- Carries the middle of a robot's deck above an inner floor plate, houses the computer and leads cables to the deck's opening.
- Datum: top of the floor plate, at the robot's middle; y to the rear. The deck's underside is at z = 89.
- Deck opening: x = ±43.5, y = -55 to 96. Drips through it must not reach the electronics under the floor.
- Deck screws M3 at x = ±53, y = -25 and 65.5, with some float.
- M5 threads in the floor at x = ±76, y = -42 and 86, reached from above.
- Computer 88 x 100 x 40 mm, on four M4 points at x = ±36, y = -48 and 64.
- A 16 mm panel socket at x = 45, z = 55, facing the opening.
- Motors lift out beyond x = ±92.
- Cables come in from the rear, on both sides.
- Load: 590 N, possibly all on one side. 1,000 a year.

One folded box can be support, tray and duct together. I cut it from 2 mm S235 and bend the lips first, then the back and the sides.

The sides stand at x = ±91, just clear of the motors' way out, and leave over 40 mm beside the computer for cables. They run from y = -60 to 98, past both ends of the opening, and the floor between them is closed against drips. If one side takes all 590 N, its 158 x 2 mm wall is far from buckling at about 27 kN.

Lips turn inward to x = ±45, so the deck rests beside its opening. They hold floating nuts for the M3 screws, and 11 mm holes let a key down to the M5 screws.

The back stands at y = 114 and is only 124 mm wide. Cables enter round its edges, through the gap behind the sides. It ends 1 mm under the deck, so it carries no load, and holds the socket.

The model, in CadQuery:

```python
"""Deck support. The box that carries the payload down to the middle plate, and ducts the cables to the deck's opening. Its floor is closed against drips."""

import cadquery as cq

TOP_Z = 277
PANEL_HOLE_16 = 16.2
THICK, THIN = 3, 2  # the two sheet gauges; a bend's inner radius is one thickness
DECK_Z = TOP_Z - THICK
DUCT_SCREWS = [(53, -25), (53, 65.5)]
CLEAR = {3: 3.4, 4: 4.5, 5: 5.5, 6: 6.6}  # ISO 273 clearance holes
FLOATING = (7.4, 9.1, 3.3)  # shank, body and height of a floating nut M3, whose thread shifts 0.4 each way
STANDOFF_D = 7.1
MID_Z = 182
MID_TOP = MID_Z + THICK
DUCT_X, DUCT_Y, DUCT_LIP_X, DUCT_BACK_Y, DUCT_BACK_W = 91, (-60, 98), 45, 114, 124
DUCT_FEET, ACCESS_D, DECK_SOCKET = [(76, -42), (76, 86)], 11, (45, 240)
COMPUTER_Y = 8
COMPUTER_PITCH = (72, 112)
SIDES = (1, -1)


def both(points):
    """The left side's points and their mirror images on the right."""
    return [(side * x, y) for side in SIDES for x, y in points]


STOREY = DECK_Z - MID_TOP
LENGTH = DUCT_Y[1] - DUCT_Y[0]
BEND = 2 * THIN  # a bend's outer radius

# the folded channel, open at both ends and between the lips
channel = (
    cq.Workplane("XY", origin=(0, DUCT_Y[0], 0))
    .box(2 * DUCT_X, LENGTH, STOREY, centered=(True, False, False))
    .edges("|Y")
    .fillet(BEND)
    .faces("<Y or >Y")
    .shell(-THIN)
)
opening = cq.Workplane("XY", origin=(0, DUCT_Y[0], STOREY - 2 * THIN)).box(
    2 * DUCT_LIP_X, LENGTH, 4 * THIN, centered=(True, False, False)
)

# the back, folded up from the floor
back = (
    cq.Workplane("YZ")
    .moveTo(DUCT_Y[1], 0)
    .lineTo(DUCT_BACK_Y - BEND, 0)
    .tangentArcPoint((DUCT_BACK_Y, BEND), relative=False)
    .lineTo(DUCT_BACK_Y, STOREY - 1)
    .lineTo(DUCT_BACK_Y - THIN, STOREY - 1)
    .lineTo(DUCT_BACK_Y - THIN, BEND)
    .tangentArcPoint((DUCT_BACK_Y - BEND, THIN), relative=False)
    .lineTo(DUCT_Y[1], THIN)
    .close()
    .extrude(DUCT_BACK_W / 2, both=True)
)

duct = channel.cut(opening).union(back)

# floor: feet and the computer's standoffs
duct = (
    duct.copyWorkplane(cq.Workplane("XY"))
    .pushPoints(both(DUCT_FEET))
    .circle(CLEAR[5] / 2)
    .cutBlind(THIN)
    .copyWorkplane(cq.Workplane("XY", origin=(0, COMPUTER_Y, 0)))
    .rarray(*COMPUTER_PITCH, 2, 2)
    .circle(STANDOFF_D / 2)
    .cutBlind(THIN)
)

# lips: access to the feet's screws, and the floating nuts
duct = (
    duct.copyWorkplane(cq.Workplane("XY", origin=(0, 0, STOREY)))
    .pushPoints(both(DUCT_FEET))
    .circle(ACCESS_D / 2)
    .cutBlind(-THIN)
    .copyWorkplane(cq.Workplane("XY", origin=(0, 0, STOREY)))
    .pushPoints(both(DUCT_SCREWS))
    .circle(FLOATING[0] / 2)
    .cutBlind(-THIN)
)

# back: the deck's socket
duct = (
    duct.copyWorkplane(cq.Workplane("XZ", origin=(DECK_SOCKET[0], DUCT_BACK_Y, DECK_SOCKET[1] - MID_TOP)))
    .circle(PANEL_HOLE_16 / 2)
    .cutBlind(THIN)
)

result = duct
```
